Two roller switches ride up and down with the top stage of a lifting column. Something fixed to the stage below must hold both closed over the travel and let one open at each end.

Datum: the underside of the lower stage's mounting plate, and the line along which the rollers run. The plate's edge is 16 mm high and has two M4 threads 8 mm up, 3 and 13 mm behind the roller line. The lower switch's roller travels from 81 to 291 mm up, and must be released at 81. The upper one's travels from 105 to 315 mm, and must be released at 315. The rollers are 4.8 mm across. A roller opens its contact after falling back 0.8 mm and is fully free at 2.5 mm. Each switch can be set up to 1.2 mm toward your part or away from it.

A guide slot, 15.3 x 2.6 mm, slides along your part and keeps it in line; it begins at the roller line and never comes lower than 40 mm up. Forces are a few newtons. One per table, 200 a year.

A flat strip with a shaped edge does both jobs, and the laser sets both switching points in one cut. It is S235, 2 mm thick and 15 mm wide, which leaves 0.3 mm in the guide slot. Zinc plating protects the running edge.

The straight edge that holds the rollers runs from 83 to 313 mm. Each roller is therefore 2 mm past a corner at its end of travel. There it has fallen back 0.8 mm down the ramp, which only just opens the contact, so each switch is set on the bench to take up the tolerances. At the bottom the edge steps back into a notch, and at the top it steps back for good. Both steps are 3 mm deep, more than the 2.5 mm a roller needs to be free. Their ramps rise 3 mm in 5, so a returning roller climbs back on.

The foot widens to 22 mm for the two 4.5 mm screw holes and is as high as the plate's edge.

The model, in CadQuery:

```python
"""Trip strip. Lies flat, the edge that the rollers run on along x = 0."""

import cadquery as cq

CLEAR = {3: 3.4, 4: 4.5, 5: 5.5, 6: 6.6, 12: 13}  # clearance holes, by thread
RISE = 210
MOTOR_PLATE_Z = 210
MOTOR_PLATE_T = 16
NUT_PLATE_Z = 252
NUT_PLATE_T = 12
NUT_PLATE_TOP = NUT_PLATE_Z + NUT_PLATE_T
THIN_T = 2
STRIP_W = 15
STRIP_HOLES = (3, 13)
CAM = 3
RAMP = 5
SWITCH_HEIGHTS = (20, 44)
ROLLER_OFF, ROLL_OUT = 6.9, 2  # roller from the switch's middle; past a ramp's corner when the contact opens
CAM_LOW = NUT_PLATE_TOP + SWITCH_HEIGHTS[0] + ROLLER_OFF + ROLL_OUT
CAM_HIGH = NUT_PLATE_TOP + SWITCH_HEIGHTS[1] + ROLLER_OFF + RISE - ROLL_OUT

low, high, foot = CAM_LOW - MOTOR_PLATE_Z, CAM_HIGH - MOTOR_PLATE_Z, MOTOR_PLATE_T
left, right = STRIP_HOLES[0] - 6, STRIP_HOLES[1] + 6
strip = (
    cq.Workplane("XY")
    .polyline([(left, 0), (right, 0), (right, foot), (STRIP_W, foot + RAMP), (STRIP_W, high + RAMP), (CAM, high + RAMP), (0, high),
               (0, low), (CAM, low - RAMP), (CAM, low - 2 * RAMP), (0, low - 3 * RAMP), (0, foot + RAMP), (left, foot)])
    .close()
    .pushPoints([(x, foot / 2) for x in STRIP_HOLES])
    .circle(CLEAR[4] / 2)
    .extrude(THIN_T)
)

result = strip
```
